Three small wheels round a disc opening must turn exactly in step from one driver. Design the ring that links them. All gears have module 0.8 and 20° teeth and lie outside the ring.

Datum: the ring's axis, z = 0 on the narrow ribs that carry it. The wheels have 24 teeth and sit at radius 76.8 mm. The driver has 16 teeth, shifted by 0.4 module, at radius 73.9 mm. Their teeth stand from z 0 to 4.2. Inside, twelve greased ABS pads on a circle of 126.4 mm guide the ring; they end at z 3.4. The wheels carry drums 33 mm across, whose undersides pass over the ring at z 4.2; ledges on the drums sweep over it at z 4.57. Drums and ledges may dip by 0.36 mm under load. A larger gear on the driver also overhangs the ring at z 4.2.

The driver's teeth push with 26 N, and 36 N in a jam. The ring turns at 7 rpm. Rooms at 15 to 30 °C. 3,000 a year.

The wheels' radius settles the teeth: 2 x 76.8 / 0.8 − 24 = 168. What remains open is the section and the material.

Acetal runs well on greased ABS and takes up little water, which matters on a ring this wide with small play. The bore is 126.8 mm, 0.2 mm a side over the pads. From there to the tooth roots is a rim of 2.8 mm, thin but backed by the pads.

The ring is 3.7 mm high. That uses most of the driver's 4.2 mm face and leaves 0.5 mm under the drums and the driver's larger gear, and 0.14 mm under the drums when they dip by the full 0.36 mm. The ledges lie higher and clear it by more. The teeth are thinned by 0.1 module for backlash. The moulding is a plain flat ring without web or hub; three gates spaced round it help to keep it round.

The part in CadQuery (millimetres):

```python
"""Ring gear."""

from math import acos, cos, degrees, pi, radians, sin, tan
import cadquery as cq

RING_MODULE = 0.8
RING_TEETH = 168
RING_W = 3.7
RING_BORE = 126.8
LEAD = 0.3


def polar(r, angle):
    return r * cos(radians(angle)), r * sin(radians(angle))


def gear(module, teeth):
    """Involute teeth, 20 degrees, one of them on +x; each is thinned by 0.1 module for backlash."""
    pitch_r = module * teeth / 2
    base_r, tip_r, root_r = pitch_r * cos(radians(20)), pitch_r + module, pitch_r - 1.25 * module
    mid_r = (root_r + tip_r) / 2

    def roll(r):
        return tan(acos(base_r / r)) - acos(base_r / r)

    def half(r):
        return degrees((pi / 2 - 0.1) / teeth + roll(pitch_r) - roll(r))

    outline = cq.Workplane("XY").moveTo(*polar(root_r, -half(root_r)))
    for k in range(teeth):
        a = 360 * k / teeth
        if k:
            outline = outline.lineTo(*polar(root_r, a - half(root_r)))
        outline = (
            outline
            .threePointArc(polar(mid_r, a - half(mid_r)), polar(tip_r, a - half(tip_r)))
            .lineTo(*polar(tip_r, a + half(tip_r)))
            .threePointArc(polar(mid_r, a + half(mid_r)), polar(root_r, a + half(root_r)))
        )
    return outline.close()


ring = (
    gear(RING_MODULE, RING_TEETH)
    .extrude(RING_W)
    .faces(">Z")
    .workplane(origin=(0, 0, 0))
    .hole(RING_BORE)
)

# lead-in of the bore
ring = ring.edges(cq.selectors.NearestToPointSelector((0, 0, 0))).chamfer(LEAD)

result = ring
```
